- Job: keeps stones off the cylinder and hoses inside a grapple's frame, from below.
- Datum: the frame's middle; x across the jaws' opening, y along the pivots.
- It fits under two sills, at y = 120 to 152 on each side. Their undersides fall 8° both ways from a rounded ridge (radius 40) at x = 0, and run level beyond about x = ±90.
- Tabs on the sills have M8 threads, square to the slopes, at x = ±45, y = ±107.
- Link rods and the left jaw sweep the space beyond x = -110; the right jaw sweeps beyond x = 170.
- Load: a 900 kg stone, 9 kN, pressing up at the middle. Constant scraping.
- Nothing may hang below it to catch.
- 150 a year, replaceable on site.

Stones scrape this plate all day, so it is 8 mm wear steel, laser-cut and bent on the brake. It spans 240 mm between the sills and is about 243 mm long: 9,000 x 240 / 4 over 243 x 8² / 6 gives 208 MPa, which this steel carries easily.

Its width of 264 mm laps each sill by 12 mm. A stone therefore presses the plate against the sills, and the screws only hold it up.

Two bends follow the sills, one at the ridge and one at the right foot. The right end reaches 150 mm. The left end stops at 93 mm, because the link rods come down beyond it. That is only just past the sills' own bend, so the plate runs straight on there and needs no third bend.

Four countersunk M8 screws sit in 18 mm sinks, so no head stands out.

The part in CadQuery (millimetres):

```python
"""Guard plate."""

from math import cos, radians, sin, tan
import cadquery as cq


def polar(r, angle, centre=(0, 0)):
    return centre[0] + r * cos(radians(angle)), centre[1] + r * sin(radians(angle))


CLEAR = {8: 9, 10: 11, 12: 13.5, 16: 17, 20: 21}
SILL_T = 8
ARCH_X = 85
ARCH_ANGLE = 8
ARCH_BEND = 40
ARCH_H = ARCH_X * tan(radians(ARCH_ANGLE))
ARCH_FOOT = (ARCH_X + ARCH_BEND * tan(radians(ARCH_ANGLE / 2)), ARCH_BEND)  # bend centres, from the sill's top
ARCH_CROWN = (0, ARCH_H - (ARCH_BEND + SILL_T) / cos(radians(ARCH_ANGLE)))
GUARD_T, GUARD_W, GUARD_LEFT, GUARD_RIGHT = 8, 264, 88, 150
GUARD_SCREW, GUARD_SCREW_Y, GUARD_SINK = 40, 107, 18


def guard_screws(below=0):
    """Where the guard's screws meet the underside of a sill's arch, heads down."""
    planes = []
    for side in (1, -1):
        tilt = side * ARCH_ANGLE
        x, z = polar(side * GUARD_SCREW, -tilt, polar(ARCH_BEND - below, 90 - tilt, ARCH_CROWN))
        normal = (-sin(radians(tilt)), 0, -cos(radians(tilt)))
        planes.append(cq.Plane(origin=(x, 0, z), xDir=(0, 1, 0), normal=normal))
    return planes


left_end = lambda r: polar(-GUARD_LEFT, ARCH_ANGLE, polar(r, 90 + ARCH_ANGLE, ARCH_CROWN))
inner, foot = ARCH_BEND - GUARD_T, ARCH_BEND + SILL_T

guard = (
    cq.Workplane("XZ")
    .moveTo(*left_end(ARCH_BEND))
    .lineTo(*polar(ARCH_BEND, 90 + ARCH_ANGLE, ARCH_CROWN))
    .threePointArc(polar(ARCH_BEND, 90, ARCH_CROWN), polar(ARCH_BEND, 90 - ARCH_ANGLE, ARCH_CROWN))
    .lineTo(*polar(foot, 270 - ARCH_ANGLE, ARCH_FOOT))
    .threePointArc(polar(foot, 270 - ARCH_ANGLE / 2, ARCH_FOOT), polar(foot, 270, ARCH_FOOT))
    .lineTo(GUARD_RIGHT, -SILL_T)
    .lineTo(GUARD_RIGHT, -SILL_T - GUARD_T)
    .lineTo(*polar(foot + GUARD_T, 270, ARCH_FOOT))
    .threePointArc(
        polar(foot + GUARD_T, 270 - ARCH_ANGLE / 2, ARCH_FOOT),
        polar(foot + GUARD_T, 270 - ARCH_ANGLE, ARCH_FOOT),
    )
    .lineTo(*polar(inner, 90 - ARCH_ANGLE, ARCH_CROWN))
    .threePointArc(polar(inner, 90, ARCH_CROWN), polar(inner, 90 + ARCH_ANGLE, ARCH_CROWN))
    .lineTo(*left_end(inner))
    .close()
    .extrude(GUARD_W / 2, both=True)
)
for plane in guard_screws(GUARD_T):
    guard = (
        guard.copyWorkplane(cq.Workplane(plane))
        .pushPoints([(-GUARD_SCREW_Y, 0), (GUARD_SCREW_Y, 0)])
        .cskHole(CLEAR[8], GUARD_SINK, 90)
    )

result = guard
```
